- Needed: 480 a year, eight per aircraft.
- Shapes the wing of an unmanned aircraft ahead of the aileron, and ties the skins to the spars.
- Datum: u aft from the leading edge, w up from the flat underside, in mm.
- Outside of the wing: chord 405; top at w 53 at u 48, 62 at u 123, 38 at u 281. The skins are 0.8 thick.
- Spars to pass: 35 tube at u 112, w 31; 14 tube at u 268, w 14.5.
- A strip 3 thick lies inside the leading edge at w 18.3 and reaches back to u 15.7; it has notches 7 deep for the ribs.
- A cross web's front face is at u 298.
- On some ribs a hinge plate is glued to one face, over u 256 to 298, w 2.5 to 24.5.
- On others the aileron servo's frame is glued to one face, over u 177 to 259, w 1.5 to 7.5. It lies between two ribs, clear of the skin; the servo, stalled at 2 N m on a 26 mm arm, loads it with 77 N along u.
- A servo lead with its plug runs through near u 143, w 40.
- Load: about 45 N of lift at 4 g.

With 45 N to pass from skin to spar, the rib needs only to hold its shape and give glue enough edge. Laser-cut 3 mm birch plywood does that, and at 480 a year the sheets nest well.

The outline lies 0.9 mm inside the wing's surface: the skin and a 0.1 mm glue line. It stops square at u 298 against the web. The spar holes have 0.1 mm for glue. A 16 mm hole above and behind the main spar lets the lead's plug through.

Two windows with 5 mm corners lighten it, one ahead of the main spar and one between the spars. The second ends at u 248, so no window weakens the face behind, where a hinge plate is glued. It begins at w 11, above the servo's frame: even if one rib took all of the servo's 77 N, 82 x 6 mm of glue would bear only 0.16 N/mm². A slot in the nose goes halfway into the strip, and the strip's notch takes the other half; together they set the rib's station.

The model, in CadQuery:

```python
"""Aileron bay rib."""

import math
import cadquery as cq

SKIN = 0.8  # birch aircraft plywood
PLY_3 = 3
BOND = 0.1  # glue line
TAB_PLAY = 0.25
CHORD = 405
WING_SECTION = ((CHORD, 0), 180, ((360, 100, 15), (9, 13, 109), (5, 45, 39), (18.5, 220, 20), (19, 620, 13), (129.1, 0, 0)))
MAIN_SPAR = (112, 31)
MAIN_TUBE = (35, 32, 1200)
REAR_SPAR = (268, 14.5)
REAR_TUBE = (14, 12, 1200)
CABLE_WAY, PLUG_D = (143, 40), 16
COMB_DEPTH = 14  # of the strip inside the leading edge
AILERON_U = 318
WEB_AHEAD = 20  # from a hinge line to the front of the web that closes the bay


def sin(degrees):
    return math.sin(math.radians(degrees))


def cos(degrees):
    return math.cos(math.radians(degrees))


def trace(section, inset=0.0, steps=2):
    """The points of each straight and arc of a section, inset toward its inside."""
    (u, w), heading, runs = section
    inward = lambda h: cq.Vector(sin(h), -cos(h))
    here, out = cq.Vector(u, w), []
    for straight, radius, turn in runs:
        there = here + cq.Vector(cos(heading), sin(heading)) * straight
        out.append([here + inward(heading) * inset, there + inward(heading) * inset])
        here = there
        if turn:
            centre = here + inward(heading) * radius
            out.append([centre - inward(heading - turn * k / steps) * (radius - inset) for k in range(steps + 1)])
            heading -= turn
            here = centre - inward(heading) * radius
    return out


def section_outline(section, inset=0.0):
    """All that the section encloses, as a closed wire."""
    runs = trace(section, inset)
    outline = cq.Workplane("XY").moveTo(runs[0][0].x, runs[0][0].y)
    for p in runs:
        if len(p) == 2:
            outline = outline.lineTo(p[1].x, p[1].y)
        else:
            outline = outline.threePointArc((p[1].x, p[1].y), (p[2].x, p[2].y))
    return outline.close()


def height(section, u):
    """w of the upper side at u."""
    points = [p for run in trace(section, steps=40) for p in run]
    return max(
        a.y + (b.y - a.y) * (u - a.x) / (b.x - a.x)
        for a, b in zip(points, points[1:])
        if abs(b.x - a.x) > 1e-9 and min(a.x, b.x) <= u <= max(a.x, b.x)
    )


NOSE_RADIUS = WING_SECTION[2][1][1]
NOSE_CENTRE = trace(WING_SECTION, NOSE_RADIUS)[3][0]
COMB_U = NOSE_CENTRE.x - NOSE_RADIUS + SKIN + BOND

end = AILERON_U - WEB_AHEAD

rib = (
    section_outline(WING_SECTION, SKIN + BOND)
    .extrude(PLY_3)
    # aileron bay
    .moveTo(end, -5)
    .rect(CHORD + 5 - end, 75, centered=False)
    .cutBlind(PLY_3)
    # spars and cable way
    .moveTo(*MAIN_SPAR)
    .circle((MAIN_TUBE[0] + BOND) / 2)
    .moveTo(*REAR_SPAR)
    .circle((REAR_TUBE[0] + BOND) / 2)
    .moveTo(*CABLE_WAY)
    .circle(PLUG_D / 2)
    .cutBlind(PLY_3)
    # slot for the comb strip
    .moveTo((COMB_U + COMB_DEPTH / 2) / 2, NOSE_CENTRE.y)
    .rect(COMB_U + COMB_DEPTH / 2 + TAB_PLAY, PLY_3 + TAB_PLAY)
    .cutBlind(PLY_3)
)

# nose and middle windows
for u0, u1, low in ((30, 84, 12), (160, 248, 11)):
    opening = (
        cq.Workplane("XY")
        .polyline([(u0, low), (u1, low), (u1, height(WING_SECTION, u1) - low), (u0, height(WING_SECTION, u0) - low)])
        .close()
        .extrude(PLY_3)
        .edges("|Z")
        .fillet(5)
    )
    rib = rib.cut(opening)

result = rib
```
